On each side of a hoverbike's nose, a screen must keep the rider's legs off propeller blades whose tips pass 57 mm outside the frame's outer face. That face is formed by two 30 mm square rails with centres 240 mm apart and, at the front, a 30 mm post between them; measured back from the post's axis, the next frame tube begins at 295 mm, and motor leads fill the rails as far as 66 mm, where no screw may enter. The post takes 4.2 mm tapping screws 60 mm above and below mid-height, and the rails take them 7 mm inside their centrelines; the welded frame may be a little out of place, and four screens a year are needed for dry halls at 5 to 35 °C.

The screen has to stop a knee or loose cloth, so it needs toughness more than stiffness. Polycarbonate sheet of 2 mm bends without cracking and leaves 55 mm to the blade tips. It would not stop a thrown blade.

It is routed to 308 × 240 mm, as a laser would char the edges of polycarbonate. The front edge is flush with the post and the rear edge stops 2 mm short of the next tube. Top and bottom edges lie on the rails' centrelines, which gives each a 15 mm landing. Two screws go into the post and two into each rail, 99 and 254 mm behind the post's axis, so their tips stay clear of the leads. The holes are 5.5 mm for 4.2 mm screws: the 0.65 mm all round takes up the frame's scatter and the plastic's greater expansion. The pattern is symmetrical about mid-height, so one piece fits either side.

CAD program (FreeCAD, mm):

```python
"""Nose panel. The origin is the middle of the face that lies on the frame; x points forward, and the post's axis is at x = 139."""

import FreeCAD as App
import Part
from FreeCAD import Vector

TUBE = 30
HALF = TUBE / 2
PITCH = 800  # axis of the next frame tube, on the same forward scale as the post's axis, NOSE_Y
NOSE_Y = 1110
LEVEL = 240
PANEL_T, PANEL_GAP, PANEL_EDGE = 2, 2, 7
NOSE_L = NOSE_Y - PITCH - PANEL_GAP
NOSE_SCREWS = (-115, 40)  # both behind the front motors' leads, so that no screw tip meets them
PANEL_ROWS = (LEVEL / 2 - PANEL_EDGE, PANEL_EDGE - LEVEL / 2)
PANEL_HOLE = 5.5  # leaves room for the welded frame's scatter and the panel's swelling
POST_SCREWS = (-60, 60)
length = NOSE_L
on_rails = NOSE_SCREWS
on_post = POST_SCREWS

panel = Part.makeBox(length, LEVEL, PANEL_T, Vector(-length / 2, -LEVEL / 2, 0))
corners = [e for e in panel.Edges if abs(e.Length - PANEL_T) < 1e-6]
panel = panel.makeFillet(3, corners)

points = [(x, y) for x in on_rails for y in PANEL_ROWS] + [(length / 2 - HALF, y) for y in on_post]
holes = [Part.makeCylinder(PANEL_HOLE / 2, PANEL_T + 2, Vector(x, y, -1)) for x, y in points]

result = panel.cut(holes)
Part.show(result)
```
